Two rows of gear shafts in a prosthetic palm lie half in a frame and half in this lid. With x from the wrist, y toward the thumb and z out of the back, the joint face is at z = 4, and the frame's gearbox below runs from x = 57 to 102.6 and is up to 79.4 mm wide. The shafts lie in the joint face along y, at x = 69.85 and 84.85, in twelve flanged bushes of 8 mm. A 23.1 mm wheel with a 17.5 mm drum from y = -7 to 12 turns at y = 0 on the first row, and two of 21 mm at y = ±22 on the second. Four finger bases, 11.4 mm wide and with tails up to z = 6.8, enter from the front at y = ±11 and ±33. Each carries an idler gear 3 mm wide that rises to z = 10.65, or to 12.05 at y = 11. The fingers fold about x = 109, or 111.8 at y = 11, and need a radius of 9.2 mm there. A back cover is screwed down at (90, 26.5) and (90, -30), at z = 15. The second row's bushes lift with about 1,260 N at full grip and perhaps 2,000 N under a heavy bag. Yearly need: 200.

The lid must hold 2,000 N down in little height, so it is milled from 7075-T6 plate on both sides and anodised. Frame and lid share the same half-round seats, cut with a ball mill along each row.

Seven M2 screws hold it, about 290 N each on average. The row that lifts lies forward of their centre, so the front three take about 360 N each. Their heads sit at z = 8, close to the joint. The roof is only 1 mm thick, from z = 12.3 to 13.3, and the three large wheels stand through slots in it, which saves height under the cover.

The finger bases would cut the bearing webs off from the front screws. Bridges over the bases' tails, from z = 7.1 up, tie them together again. One dowel hole locates the lid; the other is a slot along y that only clocks it, so hole spacing cannot make it bind. Two 6 mm posts rise to z = 15 with M3 threads for the cover; a wheel's slot trims the one at y = 26.5 to 5.2 mm. Both threads break through the roof after 2.7 mm, above turning parts, so the cover's screws must end above z = 11.

CAD program (FreeCAD, mm):

```python
"""Gearbox lid."""

import math

import FreeCAD as App
import Part
from FreeCAD import Vector

Y = Vector(0, 1, 0)
Z = Vector(0, 0, 1)
SIDES = (1, -1)
FAR = 200
PLAY = 0.05
RUN = 0.04
M2, M3 = 2, 3
CLEAR = {M2: 2.4}
COUNTERBORE = 4.2
FINGER_PITCH, KNUCKLE_X, AXIS_Z = 22, 109, 4
INDEX = (1.5 * FINGER_PITCH, 0)  # y, lead
MIDDLE = (0.5 * FINGER_PITCH, 2.8)
RING = (-0.5 * FINGER_PITCH, 0)
LITTLE = (-1.5 * FINGER_PITCH, 0)
FINGERS = (INDEX, MIDDLE, RING, LITTLE)
EAR_IN = 5.75
PINION_MODULE, PINION_WIDTH = 0.7, 3
PINION_TEETH, IDLER_TEETH, KNUCKLE_TEETH = 14, 17, 21
TRANSFER_MODULE, TRANSFER_WIDTH = 0.5, 4
TRANSFER_TEETH, RING_TEETH = 20, 40
WHEEL_WIDTH = 6
CAGE_HALF = 7
CLUTCH_D = 17.5
CLUTCH_HALF = 12
DRAG_SPRING_FITTED = 0.3
BEARING_D = 8
BEARING_WIDTH = 2
BEARING_FLANGE = 0.6
GEAR_SHOULDER = 0.2
SECOND_X = KNUCKLE_X - PINION_MODULE * (KNUCKLE_TEETH + 2 * IDLER_TEETH + PINION_TEETH) / 2
FIRST_X = SECOND_X - TRANSFER_MODULE * (RING_TEETH + TRANSFER_TEETH) / 2
# x, y, inner, span: from its middle to its inner bearings and to its pinions
FIRST = (FIRST_X, 0, CLUTCH_HALF + DRAG_SPRING_FITTED, FINGER_PITCH)
SECONDS = [(SECOND_X, FINGER_PITCH * s, CAGE_HALF + DRAG_SPRING_FITTED, FINGER_PITCH / 2) for s in SIDES]
DIFFERENTIALS = [FIRST, *SECONDS]
GEARBOX_REAR = 57
FRAME_FRONT = 102.6
FRAME_CORNER = 2.1
RAIL_IN = 11.5
RAIL_OUT = 17.5
RAIL_Y = (RAIL_IN + RAIL_OUT) / 2
GEARBOX_EDGE = [(GEARBOX_REAR, 27), (63, 27), (77, 38), (90, 38), (93, 39.7), (100.5, 39.7), (FRAME_FRONT, 28)]
BASE_REAR = 92.4
FOLD_R = 9.2
LID_ROOF, LID_TOP, LID_SEAT, POST_TOP, POST_D, POST_THREAD_DEPTH = 12.3, 13.3, 8, 15, 6, 5.4
HOUSING_SCREWS = [(59.8, RAIL_Y * s) for s in SIDES]
LID_SIDE_SCREWS = [(74.5, 31.5 * s) for s in SIDES]
LID_SCREWS = [*HOUSING_SCREWS, *LID_SIDE_SCREWS, *((99.4, FINGER_PITCH * k) for k in (1, 0, -1))]
LID_DOWELS = [(59.8, 24), (59.8, -23)]
DOWEL_D = 2
LID_DOWEL_DEPTH, LID_SLOT, LID_LEDGE = 3, 3, 8
LID_BRIDGE_Z, LID_BRIDGE_END = 7.1, 96.5
MOTOR_FACE = 54
COVER_SCREWS = [(90, 26.5), (90, -30)]


def outline(points, z, corner):
    """A polygon at height z with rounded corners."""
    points = [Vector(x, y, z) for x, y in points]
    corners = []
    for before, at, after in zip(points[-1:] + points[:-1], points, points[1:] + points[:1]):
        a = (before - at).normalize()
        b = (after - at).normalize()
        half = a.getAngle(b) / 2
        inward = (a + b).normalize()
        reach = corner / math.tan(half)
        corners.append((at + a * reach, at + inward * (corner / math.sin(half) - corner), at + b * reach))
    edges = []
    for arc, following in zip(corners, corners[1:] + corners[:1]):
        edges.append(Part.Arc(*arc).toShape())
        edges.append(Part.LineSegment(arc[2], following[0]).toShape())
    return Part.Face(Part.Wire(edges))


def slab(xs, ys, zs, corner=FRAME_CORNER):
    """Extrudes a rectangle between two heights."""
    (x0, x1), (y0, y1), (z0, z1) = sorted(xs), sorted(ys), sorted(zs)
    return outline([(x0, y0), (x1, y0), (x1, y1), (x0, y1)], z0, corner).extrude(Z * (z1 - z0))


def both(half, middle=0):
    return middle - half, middle + half


def cut_all(shape, tools):
    for tool in tools:
        shape = shape.cut(tool)
    return shape


def gearbox_block(heights):
    points = [*((x, -y) for x, y in GEARBOX_EDGE), *GEARBOX_EDGE[::-1]]
    block = outline(points, heights[0], 1.5).extrude(Z * (heights[1] - heights[0]))
    # room for the folded fingers
    return cut_all(block, [Part.makeCylinder(FOLD_R, FAR, Vector(KNUCKLE_X + lead, y, -FAR / 2)) for y, lead in FINGERS])


def gearbox_rooms(gears, bases):
    """The pockets that frame and lid share, between these heights."""
    wide, narrow = (width / 2 + GEAR_SHOULDER + BEARING_FLANGE + PLAY for width in (TRANSFER_WIDTH, PINION_WIDTH))
    wall = BEARING_WIDTH - BEARING_FLANGE - PLAY
    first_inner = FIRST[2]
    rooms = [
        slab((MOTOR_FACE - 5, SECOND_X + 9), both(SECONDS[0][2]), gears),
        slab(both(CLUTCH_D / 2 + 0.5, FIRST_X), both(first_inner), gears),
    ]
    for s, (_, y, inner, _) in zip(SIDES, SECONDS):
        rooms.append(slab(both(9, SECOND_X), both(inner, y), gears))
        rooms.append(slab(both(7, FIRST_X), (s * (first_inner + wall), s * (FINGER_PITCH + wide)), gears))
        rooms.append(slab((FIRST_X, SECOND_X + 11.5), both(wide, y), gears))
    for y, _ in FINGERS:
        rooms.append(slab((SECOND_X - 7, FAR), both(narrow, y), (bases[0], gears[1])))
        rooms.append(slab((BASE_REAR, FAR), both(EAR_IN, y), bases))
    return rooms


def seats():
    """The runs of a ball mill that cuts each row of bearing seats."""
    r = BEARING_D / 2
    runs = []
    for x, y, _, span in DIFFERENTIALS:
        start, end = both(span + (5.3 if y else 4.3), y)
        d = r * math.sqrt(0.5)
        p = [Vector(x, start - r, AXIS_Z), Vector(x + r, start, AXIS_Z), Vector(x + r, end, AXIS_Z), Vector(x, end + r, AXIS_Z)]
        groove = Part.Wire([
            Part.Arc(p[0], Vector(x + d, start - d, AXIS_Z), p[1]).toShape(),
            Part.LineSegment(p[1], p[2]).toShape(),
            Part.Arc(p[2], Vector(x + d, end + d, AXIS_Z), p[3]).toShape(),
            Part.LineSegment(p[3], p[0]).toShape(),
        ])
        runs.append(Part.Face(groove).revolve(Vector(x, start, AXIS_Z), Y, 360))
    return runs


def lid_ledges():
    """The spans in x and y over which the lid is cut down to the seats of its rear and its front screws."""
    rear = [((x - LID_LEDGE, x + FRAME_CORNER), (y - s * FRAME_CORNER, s * INDEX[0])) for (x, y), s in zip(LID_SCREWS, SIDES)]
    return rear + [((x - FRAME_CORNER, x + LID_LEDGE), both(LID_LEDGE / 2, y)) for x, y in LID_SCREWS[4:]]


def dowel_slot():
    x, y = LID_DOWELS[1]
    r = (DOWEL_D + RUN / 2) / 2
    h = LID_SLOT / 2 - r
    p = [Vector(x + r, y - h, AXIS_Z), Vector(x + r, y + h, AXIS_Z), Vector(x - r, y + h, AXIS_Z), Vector(x - r, y - h, AXIS_Z)]
    slot = Part.Wire([
        Part.LineSegment(p[0], p[1]).toShape(),
        Part.Arc(p[1], Vector(x, y + h + r, AXIS_Z), p[2]).toShape(),
        Part.LineSegment(p[2], p[3]).toShape(),
        Part.Arc(p[3], Vector(x, y - h - r, AXIS_Z), p[0]).toShape(),
    ])
    return Part.Face(slot).extrude(Z * LID_DOWEL_DEPTH)


def pocketed_lid():
    """Bridges over the knuckle bases' tails tie its bearing webs to the front screws."""
    lid = gearbox_block((AXIS_Z, LID_TOP))
    lid = cut_all(lid, gearbox_rooms((AXIS_Z, LID_ROOF), (AXIS_Z, LID_BRIDGE_Z)))
    lid = cut_all(lid, [slab((LID_BRIDGE_END, FAR), both(EAR_IN, y), (AXIS_Z, LID_ROOF)) for y, _ in FINGERS])
    for x, y in COVER_SCREWS:
        lid = lid.fuse(Part.makeCylinder(POST_D / 2, POST_TOP - LID_TOP, Vector(x, y, LID_TOP)))
    lid = lid.removeSplitter()
    tools = []
    for (x, y, _, _), width in zip(DIFFERENTIALS, (WHEEL_WIDTH, TRANSFER_WIDTH, TRANSFER_WIDTH)):  # the large wheels stand through the roof
        tools.append(slab(both(9.5, x), both(width / 2 + 0.3, y), (LID_ROOF, POST_TOP)))
    tools.append(slab(both(5, FIRST_X), both(FIRST[2]), (LID_ROOF, LID_TOP)))
    for xs, ys in lid_ledges():
        tools.append(slab(xs, ys, (LID_SEAT, LID_TOP)))
    tools.append(dowel_slot())  # the second dowel only clocks the lid
    return cut_all(lid, tools).removeSplitter()


lid = cut_all(pocketed_lid(), seats())
for x, y in COVER_SCREWS:
    lid = lid.cut(Part.makeCylinder(M3 / 2, POST_THREAD_DEPTH, Vector(x, y, POST_TOP), -Z))
for x, y in LID_SCREWS:
    lid = lid.cut(Part.makeCylinder(CLEAR[M2] / 2, FAR, Vector(x, y, -FAR / 2)))
    lid = lid.cut(Part.makeCylinder(COUNTERBORE / 2, POST_TOP - LID_SEAT, Vector(x, y, LID_SEAT)))
lid = lid.cut(Part.makeCylinder(DOWEL_D / 2, LID_DOWEL_DEPTH, Vector(*LID_DOWELS[0], AXIS_Z)))

result = lid.removeSplitter()
Part.show(result)
```
